Two posts hold up the rear corners of a field robot's hood frame, one left and one right. Sheet panels screw to them, and the left one also holds a plate with two hose couplers.

Datum: the post's lower end, its outer side and its rear side.

- Below is a sill 50 mm wide; 451 mm above it runs the waist rail.
- The side panel lies on the outer side. Its M6 x 16 screw is 195 mm up and 12.5 mm ahead of the rear side.
- The tail panel lies on the rear side. Its M6 x 16 screws are 67 and 387 mm up, 25 mm in from the outer side.
- Both panels are 2 mm thick and come off for service.
- The coupler plate meets the left post 50 mm in from the outer side, between 127 and 219 mm up. Its couplers sit 83 mm in from the outer side.
- A snagged pair of hoses pulls that plate rearward with 2 kN.
- 40 posts a year; one drawing should serve both corners.

The hose pull sets the load. 2 kN acting 173 mm above the lower end of a 451 mm span bends the post with 213 N m.

I use 50 x 25 x 3 tube in S235, sawn to 451 mm. The 50 mm side runs across the robot, so it matches the sill and meets the coupler plate. In the weaker direction its section modulus is 3,000 mm³, which gives 71 MPa. The couplers sit 58 mm beside the post's middle, so the pull also twists it with 116 N m. Even if the lower end took all of that, it would add 19 MPa of shear, which makes 78 MPa together; S235 yields at 235 MPa.

The 3 mm wall is too thin to tap for screws that come out often. It gets 9 mm holes for M6 rivet nuts: one in the outer side, two for the tail panel. The 19 mm inside takes the nut's 12 mm with room to spare.

The tail panel's holes are drilled in both broad sides. Turned half round, the same post then fits the other corner. All holes are drilled after welding, so the panels' pattern stays true.

The model, in CadQuery:

```python
"""Tail post, as it stands in the left corner.

z is the height above the ground, so the post's lower end lies at 433. x and y start from the tube's middle:
the rear side is at x = 12.5, the outer side at y = -25.
"""

import cadquery as cq

RIVET_HOLE = {6: 9, 8: 11, 10: 13}
FLOOR_Z = 408
SEAM_Z = 909
MID_ROW_Z = 628
TUBE_W, TUBE_H, TUBE_WALL = 50, 25, 3
TUBE_RADIUS = 5
POST_Z0 = FLOOR_Z + TUBE_H
POST_Z1 = SEAM_Z - TUBE_W / 2
TAIL_SCREW_ZS = (500, 820)


def box_tube(width, height, wall, radius, plane, ends):
    """Hollow section, drawn on plane and running along its normal."""
    section = (
        cq.Sketch()
        .rect(width, height)
        .vertices()
        .fillet(radius)
        .reset()
    )
    bore = (
        cq.Sketch()
        .rect(width - 2 * wall, height - 2 * wall)
        .vertices()
        .fillet(radius - wall)
        .reset()
    )
    start = cq.Workplane(plane).workplane(offset=ends[0])
    length = ends[1] - ends[0]
    return start.placeSketch(section).extrude(length).cut(start.placeSketch(bore).extrude(length))


def make_tail_post():
    post = box_tube(TUBE_H, TUBE_W, TUBE_WALL, TUBE_RADIUS, "XY", (POST_Z0, POST_Z1))
    mid_row_hole = (
        cq.Workplane("XZ", origin=(0, -TUBE_W / 2, MID_ROW_Z))
        .circle(RIVET_HOLE[6] / 2)
        .extrude(-TUBE_WALL)
    )
    # front, rear
    tail_screw_holes = (
        cq.Workplane("YZ")
        .pushPoints([(0, z) for z in TAIL_SCREW_ZS])
        .circle(RIVET_HOLE[6] / 2)
        .extrude(TUBE_H / 2, both=True)
    )
    return post.cut(mid_row_hole).cut(tail_screw_holes)


result = make_tail_post()
```
